- Holds a height radar under the nose of a drone's spray tank, looking straight down.
- Datum: the tank's level underside, midway between two M4 threaded inserts, which are 40 mm apart across the craft. The tank is a large plastic moulding, so the inserts may sit up to 0.5 mm off.
- The bracket's seat lies in a bay 80 mm wide, which ends 19 mm behind the datum and is open to the front.
- Radar: 95 g, flange 76 mm wide and 68 mm long, with four M4 threads on 64 x 40 mm. Its centre is 65 mm ahead of the datum, and its upper face 46 mm below. Its screws come from above.
- Landing shocks of 10 g.
- Spray, mud and rinsing.
- One on each craft, 2,000 a year.

Two level faces, 46 mm apart in height and one ahead of the other, make a Z. Sheet metal gives that with two bends and no tool of its own, which suits 2,000 a year. I use 2 mm of 5052-H32, which bends without cracking at a 2 mm inside radius and resists corrosion.

At 10 g the radar weighs 9.3 N. On a 65 mm lever that is 0.6 N m at the bolts, and the bracket's own 50 g ahead of them adds 0.2 N m. The strip is 60 mm wide there, less two holes, so the stress is about 25 MPa, well under the sheet's yield of about 160 MPa at least.

The upper flange and the web are 60 mm wide, which leaves 10 mm on each side in the bay. The shelf widens to 76 mm, like the radar's flange, and has four 4.5 mm holes. The two holes for the tank are 5.2 mm, so the M4 screws still enter when the inserts are off their places. The bracket is anodised.

CAD program (build123d, mm):

```python
"""Radar bracket. A Z of sheet: one flange under the tank's nose, the other carries the radar.

The origin is on the ground under the craft's centre, with z up and the front toward -y; the brief's datum is at (0, -157, 198).
"""

import math
from build123d import *

M4_CLEAR = 4.5
RADAR_Z, RADAR_BAY, RADAR_BOLTS, RADAR_BOLT_HOLE = 198, (80, -138), [(20, -157), (-20, -157)], 5.2
RADAR_WEB_Y, RADAR_SHELF_Z, RADAR_Y, RADAR_W, RADAR_L = -180, 152, -222, 76, 68
RADAR_SCREWS = [(x, y) for x in (32, -32) for y in (20, -20)]
SHEET_T, SHEET_R = 2, 2
ADD, CUT, KEEP = Mode.ADD, Mode.SUBTRACT, Mode.INTERSECT
ALONG_X = Plane.YZ


def slope(angle):
    return math.tan(math.radians(angle))


def mirrored(half):
    """A whole outline from its half on the +x side."""
    return half + [(-x, y) for x, y in reversed(half)]


def inset(points, by):
    """The polygon with each side moved inward."""
    area = sum(a[0] * b[1] - a[1] * b[0] for a, b in zip(points, points[1:] + points[:1]))
    result = []
    for a, b, c in zip(points[-1:] + points[:-1], points, points[1:] + points[:1]):
        m, n = (Vector(p[1] - q[1], q[0] - p[0]).normalized() * math.copysign(1, area) for p, q in ((a, b), (b, c)))
        shift = (m + n) * (by / (1 + m.dot(n)))
        result.append((b[0] + shift.X, b[1] + shift.Y))
    return result


def outline(points, z=0, corner=0, on=Plane.XY):
    with BuildSketch(on.offset(z)) as sketch:
        with BuildLine():
            Polyline(*points, close=True)
        make_face()
        if corner:
            fillet(sketch.vertices(), corner)
    return sketch.sketch


def faceted(rows, on=Plane.XY, mode=ADD):
    """Lofts flat facets through polygons with parallel sides; each row is (points, height)."""
    rings = [[on.from_local_coords((*p, z)) for p in points] for points, z in rows]
    sides = [(a[k - 1], a[k], b[k], b[k - 1]) for a, b in zip(rings, rings[1:]) for k in range(len(a))]
    add(Solid(Shell([Face(Wire.make_polygon(corners)) for corners in (rings[0], *sides, rings[-1])])), mode=mode)


def prism(points, z0, z1, draft=0, corner=0, on=Plane.XY, mode=ADD):
    """Extrudes a polygon from z0 to z1; it narrows toward z1 by the draft."""
    lean = abs(z1 - z0) * slope(draft)
    if draft and corner:
        loft([outline(points, z0, corner, on), outline(inset(points, lean), z1, max(corner - lean, 0.3), on)], ruled=True, mode=mode)
    elif draft:
        faceted([(points, z0), (inset(points, lean), z1)], on, mode)
    else:
        extrude(outline(points, z0, corner, on), z1 - z0, dir=on.z_dir, mode=mode)


def spun(profile, at=((0, 0),), on=Plane.XY, mode=ADD):
    """Revolves a profile of (radius, height) about the plane's normal, at each place."""
    solid = Solid.revolve(outline(profile, on=Plane.XZ).face(), 360, Axis.Z)
    add([solid.moved(on.location * Pos(*place)) for place in at], mode=mode)


def peg(d, z0, z1, at=((0, 0),), draft=0, on=Plane.XY, mode=ADD):
    """A round boss, or a hole, of diameter d at z0."""
    spun([(0, z0), (d / 2, z0), (d / 2 - abs(z1 - z0) * slope(draft), z1), (0, z1)], at, on, mode)


def radar_bracket_plan(stretch=0):
    neck = RADAR_BAY[0] / 2 - 10
    return mirrored([(RADAR_W / 2, RADAR_Y - RADAR_L / 2), (RADAR_W / 2, RADAR_Y + 26), (neck, RADAR_Y + 34), (neck, RADAR_BAY[1] - 8 + stretch)])


rear, front, web = RADAR_BAY[1] - 8, RADAR_Y - RADAR_L / 2, RADAR_WEB_Y
path = [(rear, RADAR_Z), (web, RADAR_Z), (web, RADAR_SHELF_Z + SHEET_T), (front, RADAR_SHELF_Z + SHEET_T)]
back = [(front, RADAR_SHELF_Z), (web + SHEET_T, RADAR_SHELF_Z), (web + SHEET_T, RADAR_Z - SHEET_T), (rear, RADAR_Z - SHEET_T)]
with BuildPart() as bracket:
    with BuildSketch(ALONG_X) as section:
        add(outline(path + back))
        for corners, r in (((path[1], back[1]), SHEET_R + SHEET_T), ((path[2], back[2]), SHEET_R)):
            fillet([v for v in section.vertices() if any(math.dist((v.X, v.Y), c) < 0.01 for c in corners)], r)
    extrude(amount=RADAR_W / 2, both=True)
    prism(radar_bracket_plan(), RADAR_SHELF_Z, RADAR_Z, corner=4, mode=KEEP)
    peg(RADAR_BOLT_HOLE, RADAR_SHELF_Z, RADAR_Z, RADAR_BOLTS, mode=CUT)
    peg(M4_CLEAR, RADAR_SHELF_Z, RADAR_Z, [(x, RADAR_Y + y) for x, y in RADAR_SCREWS], mode=CUT)

result = bracket.part
```
